A robot arm swings on a shaft at the top of a tubular lift column. This part closes the column and carries that shaft's bearings.

From the column's end face, upward positive:
- Column: 82.55 mm bore, 95.25 mm outside, six M4 threads on an 88.9 mm circle.
- Shaft: 40 mm journal for two 40 x 52 x 7 bearings, with room from -40 to +20 mm.
- Reducer housing below: 70 mm outside, top face at -40 mm, four M4 threads on a 62 mm circle, fastened from above with 35 mm screws.
- Fixed pulley above: 78 mm bore, seat at +6.5 mm, held by the column's screws.
- The arm's floor, whose underside runs at 0 mm, has a 119 mm hole with a 125 mm recess, 2.5 mm deep, below. It must rest here until its own screws lift it.
- Loads: 50 N m tilting, 22 N m torque.
- 150 a year.

Tilting decides the depth. With the bearings at the two ends of the permitted room, their centres lie 53 mm apart and each takes 50 / 0.053 = 940 N.

Everything that must run true is round, so the ring is turned from 6061-T6. An 82.5 mm spigot centres it in the column, a 78 mm boss centres the pulley, and a 2 mm skirt below centres the reducer housing. The bearing seats have 0.02 mm of interference.

A rim 124 mm across and 2 mm high carries the arm during assembly, and stands 0.5 mm clear of it once the arm is lifted. The four reducer screws sit in counterbores 33 mm deep, so that 35 mm screws reach the housing. The price is a wall of only 1 mm between each counterbore and the upper bearing seat.

CAD program (OpenSCAD, mm):

```openscad
// Top ring. Closes the column and holds both shoulder bearings; z = 0 lies on the column's end. The arm rests on its rim until the arm's own screws lift it.

$fn = 96;

EDGE = 0.4;  // lead-in on every turned edge
PILOT_PLAY = 0.05;  // comes off each spigot
GRIP = 0.02;
CLEARANCE = [4.5, 8];  // M4: hole, counterbore
SHOULDER_BEARING = [40, 52, 7];
RING_SHARE = 0.3;  // each ring's part of a bearing's section
CHANNEL_AT = 180;
COLUMN_D = 95.25;
COLUMN_ID = 82.55;
COLUMN_SCREW_R = (COLUMN_D + COLUMN_ID) / 4;
TOP_RING_D = 118;
TOP_RING_T = 6.5;
TOP_BOSS_D = 78;
TOP_BOSS_H = 20;
TOP_RING_DEPTH = 40;
TOP_RIM_D = 124;
TOP_RIM_T = 2;
REDUCER_D = 70;
REDUCER_SCREW_R = 31;
REDUCER_PILOT = 2;
REDUCER_HEAD_Z = -13;
EPS = 0.01;

function polar(r, angle) = [r * cos(angle), r * sin(angle)];

function circle_of(r, count, first = 0) =
    [for (k = [0 : count - 1]) polar(r, first + k * 360 / count)];

// Inside of a bearing's outer ring.
function ring_id(bearing) = bearing[1] - RING_SHARE * (bearing[1] - bearing[0]);

COLUMN_SCREWS = circle_of(COLUMN_SCREW_R, 6, 30);
REDUCER_SCREWS = circle_of(REDUCER_SCREW_R, 4, CHANNEL_AT + 45);

// Holes from z = top down through depth, open at both ends.
module holes(places, d, top, depth) {
    for (p = places)
        translate([p[0], p[1], top - depth - EPS])
            cylinder(d = d, h = depth + 2 * EPS);
}

// Half section of a round piece from [diameter, z] corners, anticlockwise; its outside corners get a lead-in.
module section(corners, edge = EDGE) {
    points = [for (c = corners) [c[0] / 2, c[1]]];
    n = len(points);
    polygon([
        for (i = [0 : n - 1])
            let (
                here = points[i],
                a = points[(i + n - 1) % n] - here,
                b = points[(i + 1) % n] - here,
                outside = a[1] * b[0] - a[0] * b[1] > 0
            )
            each outside
                ? [here + a / norm(a) * edge, here + b / norm(b) * edge]
                : [here]
    ]);
}

low = -TOP_RING_DEPTH;
width = SHOULDER_BEARING[2];
pilot = COLUMN_ID - PILOT_PLAY;
boss = TOP_BOSS_D - PILOT_PLAY;
seat = SHOULDER_BEARING[1] - GRIP;
bore = ring_id(SHOULDER_BEARING);

difference() {
    rotate_extrude($fn = 288)
        section([
            [REDUCER_D, low - REDUCER_PILOT],
            [pilot, low - REDUCER_PILOT],
            [pilot, 0],
            [TOP_RIM_D, 0],
            [TOP_RIM_D, TOP_RIM_T],
            [TOP_RING_D, TOP_RIM_T],
            [TOP_RING_D, TOP_RING_T],
            [boss, TOP_RING_T],
            [boss, TOP_BOSS_H],
            [seat, TOP_BOSS_H],
            [seat, TOP_BOSS_H - width],
            [bore, TOP_BOSS_H - width],
            [bore, low + width],
            [seat, low + width],
            [seat, low],
            [REDUCER_D, low]
        ]);

    holes(COLUMN_SCREWS, CLEARANCE[0], TOP_RING_T, TOP_RING_T);

    holes(REDUCER_SCREWS, CLEARANCE[0], TOP_BOSS_H, TOP_BOSS_H - low);
    // counterbores for the screw heads
    for (p = REDUCER_SCREWS)
        translate([p[0], p[1], REDUCER_HEAD_Z])
            cylinder(d = CLEARANCE[1], h = TOP_BOSS_H - REDUCER_HEAD_Z + EPS);
}
```
